We need a swivel pin for the front roller of a robot vacuum, 100,000 a year.

Measure from the chassis socket's roof, z 0, upward. Above it is a plain ABS bore, 3.2 in diameter and 9.5 long; the pin turns in this. Below, the roller's fork has a hole of 2.92, starting at z -1 and 6.9 deep, in which the pin must hold without glue. The roller's load must reach the roof through the pin, not through the fork. When the robot is lifted, the fork must not fall out; a standard DIN 6799 clip, size 2.3, may be used on top of the bore. Leave about half a millimetre of end play, so the pin can tilt freely in its bore.

The worst load is 18 N upward, 10 mm off the axis. Floors are wiped damp.

The offset load bends the pin: 18 N x 10 mm = 180 N mm. A 3 mm steel shank sees 68 MPa, which soft C10C carries easily.

A 6 mm collar, 1 thick, fills the gap between fork and roof and takes the thrust. Against the 3.2 bore it has 20 mm² of bearing face, so 18 N averages 0.9 MPa on the ABS.

Turning the pin from 6 mm bar would cut most of it to chips. At this volume it is headed from wire instead, with the collar upset in two blows. Only the clip's groove is turned. Zinc plating guards against damp.

The 3.0 foot is 6.5 long and presses into the 2.92 hole, stopping short of its end. The upper shank is 12 long. Its groove, 2.3 in diameter and 0.65 wide, starts at z 10, half a millimetre above the bore. It lies beyond the bent length, so it weakens nothing.

The part in CadQuery (millimetres):

```python
"""Caster stem."""

import cadquery as cq

CLIP_GROOVE_W = 0.65
SOCKET_Z, CASTER_BOSS_Z = 27.5, 37.0
STEM_D, STEM_COLLAR_D, STEM_COLLAR_T, STEM_BELOW, STEM_ABOVE = 3.0, 6.0, 1.0, 6.5, 12.0
STEM_GROOVE_D, STEM_GROOVE = 2.3, CASTER_BOSS_Z - SOCKET_Z + 0.5  # DIN 6799 2.3, with end play for the stem to tilt in its bore


def stem_profile():
    """From the tip in the fork to the top; z = 0 is the collar's thrust face."""
    r, collar, foot = STEM_D / 2, STEM_COLLAR_D / 2, -STEM_COLLAR_T - STEM_BELOW
    return [(0, foot), (r - 0.3, foot), (r, foot + 0.3), (r, -STEM_COLLAR_T), (collar, -STEM_COLLAR_T), (collar, 0), (r, 0), (r, STEM_ABOVE - 0.3), (r - 0.3, STEM_ABOVE), (0, STEM_ABOVE)]


stem = cq.Workplane("XZ").polyline(stem_profile()).close().revolve(360, (0, 0), (0, 1))
groove = cq.Workplane("XY", origin=(0, 0, STEM_GROOVE)).circle(5 / 2).circle(STEM_GROOVE_D / 2).extrude(CLIP_GROOVE_W)

result = stem.cut(groove)
```
